The right cheek of a robot's wrist holds two gears in an oil-filled pocket and needs a lid. The cheek's face is flat and oval: it wraps a circle of 86 mm radius at x = −8 and one of 64 mm radius at x = 92, both at height 0. The gears' shafts end 1 mm below that face. Anaerobic flange sealant closes the joint between cheek and lid.

The cheek has eight M5 threads, 10 mm deep, at (−72, ±40), (0, ±76), (72, ±61) and (130, ±43). At (−76, 0) a setting gauge screws into the cheek; its plug is 14 mm across and must be reachable with the lid on. An M10 × 1 oil plug with an 8 mm stud goes into the lid itself, over the pocket. The lid is exposed to knocks. Make 300 a year.

Since the shafts stop short of the face, the lid can be a flat plate. It has no hollow to machine and no need of a casting.

Its thickness comes from the oil plug. An 8 mm stud wants 8 mm of thread, so the plate is 8 mm thick throughout and needs no boss. That also keeps it stiff between screws, which matters for a sealed joint, and lets it take knocks. M5 × 16 screws then reach 8 mm into the cheek.

The outline repeats the cheek's, 250 × 172 mm, so the two edges run flush. The plug sits at (46, 38). A 20 mm hole at (−76, 0) leaves 3 mm round the gauge's plug.

Plate of 6061-T6 is laser-cut to shape, then drilled and tapped. Tumbling breaks the edges, so paint holds on them. The face toward the cheek is masked, because the sealant needs bare metal to cure.

The part in CadQuery (millimetres):

```python
"""Wrist cover."""

import math
import cadquery as cq

CLEAR = {3: 3.4, 4: 4.5, 5: 5.5, 6: 6.6, 8: 9, 10: 11, 12: 13.5, 16: 17.5, 24: 25}
CROSS_X = 92
RIGHT_CHEEK = [(CROSS_X, 0, 64), (-8, 0, 86)]  # circles that the oval cheek and its cover wrap
WRIST_COVER_SCREWS = [(x, side * z) for x, z in ((-72, 40), (0, 76), (72, 61), (130, 43)) for side in (1, -1)]
WRIST_COVER_T = 8
A5_GAUGE_X = -76
PORT_AT, PORT_D = (46, 38), 10  # M10 x 1, ISO 9974

# The straight sides touch both circles at the same angle from the x axis
(front_x, _, front_r), (rear_x, _, rear_r) = RIGHT_CHEEK
cos_a = (rear_r - front_r) / (front_x - rear_x)
sin_a = math.sqrt(1 - cos_a**2)
front_u, front_v = front_x + front_r * cos_a, front_r * sin_a
rear_u, rear_v = rear_x + rear_r * cos_a, rear_r * sin_a

result = (
    cq.Workplane("XY")
    .moveTo(front_u, -front_v)
    .threePointArc((front_x + front_r, 0), (front_u, front_v))
    .lineTo(rear_u, rear_v)
    .threePointArc((rear_x - rear_r, 0), (rear_u, -rear_v))
    .close()
    .extrude(WRIST_COVER_T)
    .faces(">Z")
    .workplane(origin=(0, 0, WRIST_COVER_T))
    .pushPoints([(A5_GAUGE_X, 0)])
    .hole(20)
    .pushPoints(WRIST_COVER_SCREWS)
    .hole(CLEAR[5])
    .pushPoints([PORT_AT])
    .hole(PORT_D)
)
```
